Background: five strip lanes lie side by side on a moving carriage. Their guide rails rest on bars that span the carriage, and the rails are shifted to suit the strip's width. Design the bar; 160 a year.

Requirements, from the plane the rails stand on and the bar's mid-length:
- Lane middles at 0, ±110 and ±220 mm.
- Each lane has two rails, each held by an M3 screw from below. The screws must be free to sit anywhere from 6 to 38 mm either side of the lane's middle.
- The bar fits between two side plates 580 mm apart. Each has a hole for one M4 screw, 6 mm below the plane.
- Belts return 15 mm below the plane, measured to their tops. They are 3 mm thick, and each runs 5.3 mm further from the lane's middle than its rail's screw.
- Rails and strips put 20 N on a bar, spread evenly. It may sag 0.5 mm.

Drawn flat bar is already close to the shape, so this is 20 x 12 mm 6061-T6, sawn, squared to 580 mm and anodised. At 12 mm deep it stays above the returning belts. The M3 cap heads hang 3 mm lower, level with the belts' tops, and clear them sideways by 5.3 - 2.75 - 1.5 = 1 mm.

One slot per lane, 90 mm long and 3.4 mm wide, lets both M3 screws slide. They reach 43 mm from the lane's middle, beyond the 38 mm asked for. Between slots 20 mm of solid bar remains, which keeps the two halves together.

The slots run the long way, so they cost little stiffness: 16.6 mm of width is left, with a second moment of 2,390 mm⁴. With its own weight the bar carries 24 N, and as a simple beam it sags 5 x 24 x 580³ / (384 x 70,000 x 2,390) = 0.36 mm.

Each end has an M4 thread 12 mm deep at mid-height. The drilled hole stops about 11 mm short of the last slot.

The part in OpenSCAD (millimetres):

```openscad
// Cross bar.

$fn = 96;

eps = 0.01;

PITCH = 0.7;      // M4
CLEARANCE = 3.4;  // M3
LANES = 5;
LANE_PITCH = 110;
LANE_YS = [for (k = [0 : LANES - 1]) (k - (LANES - 1) / 2) * LANE_PITCH];
CARRIER_PLATE = [80, 300, 12];
SIDE_T = 10;
SIDE_Y = CARRIER_PLATE[1] - SIDE_T;
CROSS_BAR_W = 20;
CROSS_BAR_H = 12;
CROSS_BAR_SCREW = 6;

// A hole from the origin up along z, open at its mouth.
module drill(d, depth) {
    translate([0, 0, -eps])
        cylinder(d = d, h = depth + eps);
}

// Threads with the core hole drilled so many spare pitches deeper.
module tap_blind(m, depth, pitch = PITCH, spare = 3) {
    drill(m - pitch, depth + spare * pitch);
    drill(m, depth);
}

// Round-ended slot along y, cut down from the origin.
module slot(length, width, depth) {
    translate([0, 0, -depth - eps])
        linear_extrude(depth + 2 * eps)
            hull()
                for (end = [-1, 1])
                    translate([0, end * (length - width) / 2])
                        circle(d = width);
}

difference() {
    translate([-CROSS_BAR_W / 2, -SIDE_Y, -CROSS_BAR_H])
        cube([CROSS_BAR_W, 2 * SIDE_Y, CROSS_BAR_H]);

    // the rails are set to the strip along these
    for (y = LANE_YS)
        translate([0, y, 0])
            slot(LANE_PITCH - 20, CLEARANCE, CROSS_BAR_H);

    for (end = [-1, 1])
        translate([0, end * SIDE_Y, -CROSS_BAR_SCREW])
            rotate([end * 90, 0, 0])
                tap_blind(4, 12);
}
```
